Two of these close and mount a rodless air cylinder, 20,000 a year. All distances run inward from the mounting shoulder, which a 3 mm bracket with a 10.5 mm hole meets, held by a 4 mm thick M10 x 1 nut. The tube's end bears at 11 mm; inside it are a 10.7 mm seat, 2.5 mm deep, for a 9 x 1 O-ring, then an M10.5 x 0.5 thread to 17 mm. The piston's 9 mm bumper stops at 16 mm, with a 5.8 mm boss reaching 4.75 mm further into the cap. Air at up to 7 bar enters sideways through an M5 fitting, 8 mm across flats with a 4 mm stud. With both caps screwed home, their ports may stand at most 10 degrees apart, so each port is timed to its cap's M10.5 thread, and the tube's two threads to each other. In a rare overrun the slider's snap ring, 13.8 mm inside, strikes at 11 mm with 2 kN, while the slider's 17 mm bore reaches over the cap to 9.8 mm.

Nearly everything here is round and coaxial, so the cap is turned from 6061-T6 bar; only the flats and a slot are milled, and the port is drilled and tapped.

The body is 15 mm across: it enters the slider's 17 mm bore, yet overlaps the 13.8 mm snap ring. The spanner flat stops 1.2 mm short of the end to keep that rim. The blow gives about 140 MPa on the remaining contact.

The port lies 5 mm from the shoulder. An 8 mm hexagon reaches 4.6 mm each way, clear of the bracket and, by 0.2 mm, of the slider. Its flat runs right through to make room for the fitting.

The O-ring's 9.1 mm groove leaves 0.8 mm of height, a squeeze of a fifth. A 6.5 mm pocket, 5 mm deep, takes the piston's boss, and a 3 mm passage joins it to the port. The slot across the stop face lets air past the seated bumper, so the whole piston feels the pressure at the start.

CAD program (build123d, mm):

```python
"""End cap. The mounting shoulder lies at z = 0, the nose points to +z and the port to +y."""

import math
from build123d import *

EDGE = 0.3  # usual chamfer and lead-in
FINE_EDGE = 0.2  # on narrow lands and thin rings
SLIP = 0.05  # play of a turned or ground pilot in its bore
DRILL_POINT = 118
CAP_D, CAP_L, CAP_FLATS = 15, 11, 13
RIM_W = 1.2  # the spanner flat ends at this rim, whose face is the slider's stop
NOSE_D = 10
NOSE_L = 9
NOSE_CHAMFER = 0.7
NOSE_RELIEF_D, NOSE_RELIEF_W = 8.6, 1  # short, so that the thin nut also holds when run up to the shoulder without a bracket
SPIGOT_D = 10.5
SPIGOT_L = 5
PILOT_L = 1.1  # centres the cap in the tube's seat
GLAND_D, GLAND_W = 9.1, 1.3  # squeezes the 9 x 1 O-ring by a fifth
POCKET_D, POCKET_L = 6.5, 5  # takes the piston's boss at the stroke end
PASSAGE_D = 3
VENT_W, VENT_DEPTH = 1.5, 0.6  # lets the air past the seated bumper
PORT_D = 5
PORT_CORE = 4.2
PORT_AT, PORT_DEPTH, PORT_DRILLED = 5, 6, 7.5  # an M5 fitting's 4 mm stud seats clear of the tap's lead
PORT_SINK = 5.2
SEAT_D = 10.7
STOP_FACE = CAP_L + SPIGOT_L  # from the shoulder
GLAND_AT = CAP_L + PILOT_L
PILOT_D = SEAT_D - SLIP
FLAT_L = CAP_L - RIM_W
PASSAGE_L = STOP_FACE - PORT_AT
UP = (Align.CENTER, Align.CENTER, Align.MIN)
DOWN = (Align.CENTER, Align.CENTER, Align.MAX)


def rim(builder, d, z):
    """The round edge of diameter d at height z."""
    return [e for e in builder.edges().filter_by(GeomType.CIRCLE) if abs(2 * e.radius - d) < 1e-4 and (e.arc_center - Vector(0, 0, z)).length < 1e-4]


def annulus(outside, inside, z=0):
    """A ring's outline at height z."""
    with BuildSketch(Plane.XY.offset(z)) as sketch:
        Circle(outside / 2)
        Circle(inside / 2, mode=Mode.SUBTRACT)
    return sketch.sketch


def point_length(d):
    """The length of a drill's point."""
    return d / 2 / math.tan(math.radians(DRILL_POINT / 2))


def drilled(d, depth):
    """A blind hole from z = 0 downward, with the drill's point."""
    with BuildPart() as hole:
        with BuildSketch(Plane.XZ):
            Polygon((0, 0), (0, -depth - point_length(d)), (d / 2, -depth), (d / 2, 0), align=None)
        revolve(axis=Axis.Z)
    return hole.part


with BuildPart() as cap:
    Cylinder(CAP_D / 2, CAP_L, align=DOWN)
    chamfer(rim(cap, CAP_D, 0), EDGE)
    chamfer(rim(cap, CAP_D, -CAP_L), FINE_EDGE)
    # nose
    Cylinder(NOSE_D / 2, NOSE_L, align=UP)
    chamfer(rim(cap, NOSE_D, NOSE_L), NOSE_CHAMFER)
    extrude(annulus(CAP_D, NOSE_RELIEF_D), amount=NOSE_RELIEF_W, mode=Mode.SUBTRACT)
    # spigot with pilot, gasket groove and thread
    Cylinder(PILOT_D / 2, GLAND_AT, align=DOWN)
    Cylinder(SPIGOT_D / 2, STOP_FACE, align=DOWN)
    extrude(annulus(CAP_D, GLAND_D, -GLAND_AT), amount=-GLAND_W, mode=Mode.SUBTRACT)
    chamfer(rim(cap, SPIGOT_D, -STOP_FACE), EDGE)
    # pocket and air passage
    with Locations(Plane((0, 0, -STOP_FACE), z_dir=(0, 0, -1))):
        add(drilled(POCKET_D, POCKET_L), mode=Mode.SUBTRACT)
        add(drilled(PASSAGE_D, PASSAGE_L), mode=Mode.SUBTRACT)
    chamfer(rim(cap, POCKET_D, -STOP_FACE), EDGE)
    with Locations((0, 0, -STOP_FACE)):
        Box(CAP_D, VENT_W, VENT_DEPTH, align=UP, mode=Mode.SUBTRACT)
    # spanner flat, up to the rim
    with Locations((0, -CAP_FLATS / 2, 0)):
        Box(CAP_D, CAP_D, FLAT_L, align=(Align.CENTER, Align.MAX, Align.MAX), mode=Mode.SUBTRACT)
    # the port's flat runs right through, which leaves room for the fitting and its spanner
    split(bisect_by=Plane.XZ.offset(-CAP_FLATS / 2), keep=Keep.TOP)
    # port
    with Locations(Plane((0, CAP_FLATS / 2, -PORT_AT), z_dir=(0, 1, 0))):
        add(drilled(PORT_CORE, PORT_DRILLED), mode=Mode.SUBTRACT)
        CounterSinkHole(PORT_D / 2, PORT_SINK / 2, PORT_DEPTH, 90)

result = cap.part
```
